The gripper of an assistive arm turns endlessly on this shaft, which also lets a 5 mm drive screw through its middle, in bushes of 6 mm outside at both ends. From the wrist's bend axis outward it carries a bevel pinion at 11.4 to 15.7 mm, with a 7.5 mm bore and four 1.56 mm tongues 3.5 mm long; runs in an 8 mm plain bush at 16.5 to 26.5 mm; is held both ways by an 8 x 16 x 5 ball bearing at 35.5 to 40.5 mm; and enters a 10 mm hole in the palm from 44 to 52 mm, where an M4 set screw points at it at 48 mm. It takes 2.8 Nm of twist and 1.5 kg held at 170 mm. A hundred a year are needed.

With a 6 mm bore inside an 8 mm bearing the wall is 1 mm, so I turn the shaft from 42CrMo4, which also makes a hard-wearing journal for the bush.

The pinion's seat is 7.46 mm with four 1.6 mm slots. If the tongues carry everything, each prong takes 2.8 Nm / (4 x 3.37 mm) = 208 N, and 208 x 2.55 / 1.66 mm³ gives about 320 MPa at its root. The bonding compound lowers that.

The journal is 7.96 mm and the bearing's seat 8.00 mm. A 10.6 mm collar stops the bearing on the hand's side, and a snap-ring groove of 7.6 mm on the other. The collar is also the palm's shoulder.

The palm end is 9.96 mm, with a flat 0.58 mm deep from 45 to 51 mm. Both ends of the flat are closed, so the palm cannot slide off past its screw.

The part in CadQuery (millimetres):

```python
"""Hand shaft."""

import cadquery as cq

RUN = 0.04  # running play, taken off the shaft
NARROW = 5  # width of the ball bearing
NEST = ("grip", "roll", "bend", "forearm", "elbow", "shoulder")
NEST_D = dict(zip(NEST, (5, 8, 11, 15, 20, 25)))
NEST_BORE = dict(zip(NEST, (0, 6, 9, 12, 16, 21)))
NEST_SEAT = dict(zip(NEST, (4, 7.5, 10.5, 14.5, 19.5, 24.5)))  # bores of the gears; "roll" is this shaft's pinion
NEST_SLOT = dict(zip(NEST[1:], (1.6, 2, 3, 4, 5)))
WRIST_PINIONS = dict(zip(NEST, ((1, 10, 20, 3.5, 7.4, 10.7), (1, 15, 30, 4.8, 11.4, 15.7), (1, 20, 40, 4.8, 16.4, 20.7))))
NECK_BEARING_Z = 35.5
SHAFT_RING = (7.6, 1, 0.8)
PALM = [(16, 44, 3), (33.5, 71, 4), (33.5, 78, 4), (18, 90.5, 3)]
PALM_BACK = 52
HAND_SPIGOT = 10


def flat(body, distance, z0, z1):
    """Mills a flat that looks along +X on a shaft along Z."""
    cutter = cq.Workplane("XY", origin=(distance + 2, 0, z0)).box(4, 16, z1 - z0, centered=(True, True, False))
    return body.cut(cutter)


def slots(body, drive, z0, z1):
    """Slots the end of a tube along Z crosswise."""
    length, width = NEST_D[drive] + 1, NEST_SLOT[drive]
    plane = cq.Workplane("XY", origin=(0, 0, z0))
    along_x = plane.rect(length, width).extrude(z1 - z0)
    along_y = plane.rect(width, length).extrude(z1 - z0)
    return body.cut(along_x).cut(along_y)


(start, shoulder), r, bore = WRIST_PINIONS["roll"][4:], NEST_D["roll"] / 2, NEST_BORE["roll"] / 2
seat_r, back, collar = (NEST_SEAT["roll"] - RUN) / 2, PALM[0][1], NECK_BEARING_Z + NARROW
groove, groove_r = NECK_BEARING_Z - SHAFT_RING[2] - 0.1, SHAFT_RING[0] / 2
shaft_r, spigot_r = r - RUN / 2, HAND_SPIGOT / 2 - RUN / 2

# The (radius, z) section, with the chamfers at both ends
part = (
    cq.Workplane("XZ")
    .polyline([
        (bore, start + 0.15), (bore + 0.15, start),
        (seat_r - 0.2, start), (seat_r, start + 0.2),
        (seat_r, shoulder), (shaft_r, shoulder),
        (shaft_r, groove), (groove_r, groove),
        (groove_r, NECK_BEARING_Z), (r, NECK_BEARING_Z),
        (r, collar), (5.3, collar),
        (5.3, back), (spigot_r, back),
        (spigot_r, PALM_BACK - 0.3), (spigot_r - 0.3, PALM_BACK),
        (bore + 0.15, PALM_BACK), (bore, PALM_BACK - 0.15),
    ])
    .close()
    .revolve(360, (0, 0), (0, 1))
)
part = slots(part, "roll", start, shoulder)
part = flat(part, HAND_SPIGOT / 2 - 0.6, back + 1, PALM_BACK - 1)

result = part
```
